- Holds the fixed end of the electric cylinder that swings a simulator's deck.
- It bridges two cross members of the floor frame, 40 mm high, whose facing sides are 390 mm apart. Datum: the rear one's face, at the common top surface.
- An upright steel post is welded in, 190 mm from the datum. Its shank is 19.8 mm in diameter and reaches 49 mm below the top surface.
- The cylinder pulls or pushes on the post 62.5 mm above the top surface, square to the bridge, with up to 700 N.
- Nothing may stand above the top surface except the post.
- Dry indoor use; 60 a year.

A sideways pull on a tall post mostly twists whatever holds it, so I want a closed section. A 390 mm length of 40 x 30 x 2 mm S235 box tube, sawn square, is welded between the cross members.

The pull acts 77.5 mm above the tube's middle: 700 x 77.5 = 54 N m of twist, of which the nearer end takes about 28. Over a closed wall that is 28,000 / (2 x 38 x 28 x 2) = 6.6 MPa. Sideways bending adds about 24 MPa at the post.

The post needs more care than the tube. Welded to the top wall alone, it would bend a 2 mm sheet. So a 20 mm hole passes both walls, and the post is welded to each; the two walls, 28 mm apart, take its tilt as a couple. The hole sits 5 mm off the tube's middle, where the cylinder needs it. A 4 mm hole in one side vents the tube while it is welded shut. It is powder coated with the frame.

CAD program (build123d, mm):

```python
"""Anchor tube. The origin is its middle, x points forward and z up: the brief's datum lies at x = -195, z = 15."""

import math
from typing import NamedTuple
from build123d import *

DOWN = (0, 0, -1)
AHEAD = (0, 1, 0)
LOW = (Align.CENTER, Align.CENTER, Align.MIN)
CROSS_TUBE = (60, 40, 2, 4)
LIGHT_TUBE = (40, 30, 2, 4)
BASE_TUBES_Y = (30, 480, 1310, 1580)
YAW_DRIVE_Y = 250
POST_HOLE = 20


class Bore(NamedTuple):
    """A drilled hole: its mouth, its way in, its diameter and full depth; a thread and its length; a countersink; whether it is reamed."""
    at: tuple
    way: tuple
    d: float
    depth: float
    tap: float = 0
    thread: float = 0
    sink: float = 0
    ream: bool = False


def drill(holes):
    for hole in holes:
        with Locations(Plane(hole.at, z_dir=hole.way)):
            Cylinder(hole.d / 2, hole.depth, align=LOW, mode=Mode.SUBTRACT)
            with Locations((0, 0, hole.depth)):
                Cone(hole.d / 2, 0, 0.3 * hole.d, align=LOW, mode=Mode.SUBTRACT)
            if hole.tap:
                Cylinder(hole.tap / 2, hole.thread, align=LOW, mode=Mode.SUBTRACT)
            if hole.sink:
                Cone(hole.sink / 2, 0, hole.sink / 2, align=LOW, mode=Mode.SUBTRACT)


def box_tube(size, length, start=0, end=0):
    """A length of box tube along x, about its middle. A mitre moves the end by tan(angle) for each millimetre of y."""
    w, h, wall, r = size
    with BuildPart() as tube:
        with BuildSketch(Plane.YZ):
            RectangleRounded(w, h, r)
            RectangleRounded(w - 2 * wall, h - 2 * wall, r - wall, mode=Mode.SUBTRACT)
        extrude(amount=length / 2 + w, both=True)
        split(bisect_by=Plane((-length / 2, 0, 0), z_dir=(1, -math.tan(math.radians(start)), 0)))
        split(bisect_by=Plane((length / 2, 0, 0), z_dir=(-1, math.tan(math.radians(end)), 0)))
    return tube.part


def post_holes(size, x):
    """An anchor post's hole through both walls, and a vent in the side."""
    return [Bore((x, 0, size[1] / 2), DOWN, POST_HOLE, size[1] + 1), Bore((x + 2 * size[0], -size[0] / 2, 0), AHEAD, 4, size[2] + 1)]


ANCHOR_TUBE_L = BASE_TUBES_Y[1] - BASE_TUBES_Y[0] - CROSS_TUBE[0]
ANCHOR_TUBE_HOLES = post_holes(LIGHT_TUBE, YAW_DRIVE_Y - sum(BASE_TUBES_Y[:2]) / 2)
size = LIGHT_TUBE
length = ANCHOR_TUBE_L
holes = ANCHOR_TUBE_HOLES
start = 0
end = 0

with BuildPart() as tube:
    add(box_tube(size, length, start, end))
    drill(holes)

result = tube.part
```
